- Seat for a 1.7 m hollow mast and a push handle, on top of four welded ribs.
- Worst load: 150 N pushed forward, 854 mm above the plate, which is 128 N m.
- Datum: centre of the top face, 0° to the right, handle at 270°.
- Mast: M8 threads in its foot, 78 mm out on the four diagonals, screwed from below. Its core, 56 mm across, is open for the leads. Ducts 11 mm wide run from the core to 71 mm out on each diagonal.
- Handle feet: 54 × 27 mm, 100 mm out at 225 and 315°, long side tangential. Each has two M6 screws from above, 34 mm apart. A cable plug 7.5 mm across its corners passes down the middle of the 315° foot.
- Lid posts: M4, 113 mm out at 0, 90, 180 and 270°.
- Ribs: 4 mm thick, on the diagonals, with level seats from 120 to 140 mm out and a step up beyond.
- 400 a year.

The 128 N m reaches the ribs as about 350 N at each of four seats. That bends the arms most near 60 mm out, where a 10 mm pin hole leaves 46 mm of width: 350 N × 70 mm over 490 mm³ is 50 MPa. At 4 mm thickness it would be 200 MPa with an eighth of the stiffness, so the plate is 8 mm S235, laser-cut and welded on its ribs.

It is a cross, because the loads run along the diagonals. The arms are 56 mm wide to carry the 54 mm feet and reach 140 mm to fill the rib seats. Four 20 mm lugs carry only the lid posts.

A 50 mm hole passes the leads inside the mast's core. Pins 60 mm out stand in the ducts and place the mast before its screws go in. The 9.5 mm cable hole leaves room for a bush. Threads are tapped after welding, so spatter and heat don't spoil them. The tap follows the laser-cut hole, so what the welds pull is left to the clearance holes: 6.6 mm in the feet, 5 mm in the lid.

The model, in CadQuery:

```python
"""Mast plate. Mast and handle stand on its bare top; its four lugs carry the lid's posts.
The origin is the centre of the underside; the top face, the brief's datum, lies at z = 8."""

import math
import cadquery as cq

DIAGONALS = (225, 315, 45, 135)  # arms, mast screws and ribs; the handle's feet stand on the first two
FACES = (270, 0, 90, 180)  # lugs with the lid's posts
CLEAR = {3: 3.4, 4: 4.5, 5: 5.5, 6: 6.6, 8: 9}  # clearance holes for metric screws
STEP_SCREW_R = 113
WIRE_HOLE = 50  # under the mast
THICK_T = 8  # of the plate
MAST_PLATE_R, MAST_PLATE_W, MAST_PLATE_WAIST, LUG_W = 140, 56, 62, 20
MAST_PIN, MAST_PIN_R = (10, 30), 60  # diameter and length; one in each of the mast's ducts
FIN_R = 78
UPRIGHT_R = 100
FOOT_SCREWS = 34
TUBE_HOLE = 9.5


def polar(r, angle, across=0):
    """The point r out along angle and across to its left."""
    c, s = math.cos(math.radians(angle)), math.sin(math.radians(angle))
    return r * c - across * s, r * s + across * c


MAST_SCREWS = [polar(FIN_R, a) for a in DIAGONALS]
MAST_PINS = [polar(MAST_PIN_R, a) for a in DIAGONALS]
HANDLE_FEET = [polar(UPRIGHT_R, a) for a in DIAGONALS[:2]]
HANDLE_SCREWS = [polar(UPRIGHT_R, a, side * FOOT_SCREWS / 2) for a in DIAGONALS[:2] for side in (-1, 1)]
STEP_SCREWS = [polar(STEP_SCREW_R, a) for a in FACES]


def cross(reach, width, waist):
    """Four arms on the diagonals, joined by flats at waist from the middle."""
    root = waist * math.sqrt(2) - width / 2
    return [polar(u, a, v) for a in sorted(DIAGONALS) for u, v in ((root, -width / 2), (reach, -width / 2), (reach, width / 2), (root, width / 2))]


def radius(edge):
    """Distance of an upright edge from the middle."""
    return math.hypot(edge.Center().x, edge.Center().y)


plate = (
    cq.Workplane("XY")
    .polyline(cross(MAST_PLATE_R, MAST_PLATE_W, MAST_PLATE_WAIST))
    .close()
    .extrude(THICK_T)
    .edges("|Z")
    .filter(lambda e: radius(e) > MAST_PLATE_R)
    .fillet(10)
)
for turn in (0, 90):
    plate = plate.union(cq.Workplane("XY").slot2D(2 * STEP_SCREW_R + LUG_W, LUG_W, turn).extrude(THICK_T))
plate = plate.edges("|Z").filter(lambda e: radius(e) < FIN_R).fillet(6)

for spots, d in (
    ([(0, 0)], WIRE_HOLE),
    (MAST_SCREWS, CLEAR[8]),
    (MAST_PINS, MAST_PIN[0]),
    (HANDLE_SCREWS, 6),
    (HANDLE_FEET[1:], TUBE_HOLE),
    (STEP_SCREWS, 4),
):
    plate = plate.cut(cq.Workplane("XY").pushPoints(spots).circle(d / 2).extrude(THICK_T))

result = plate
```
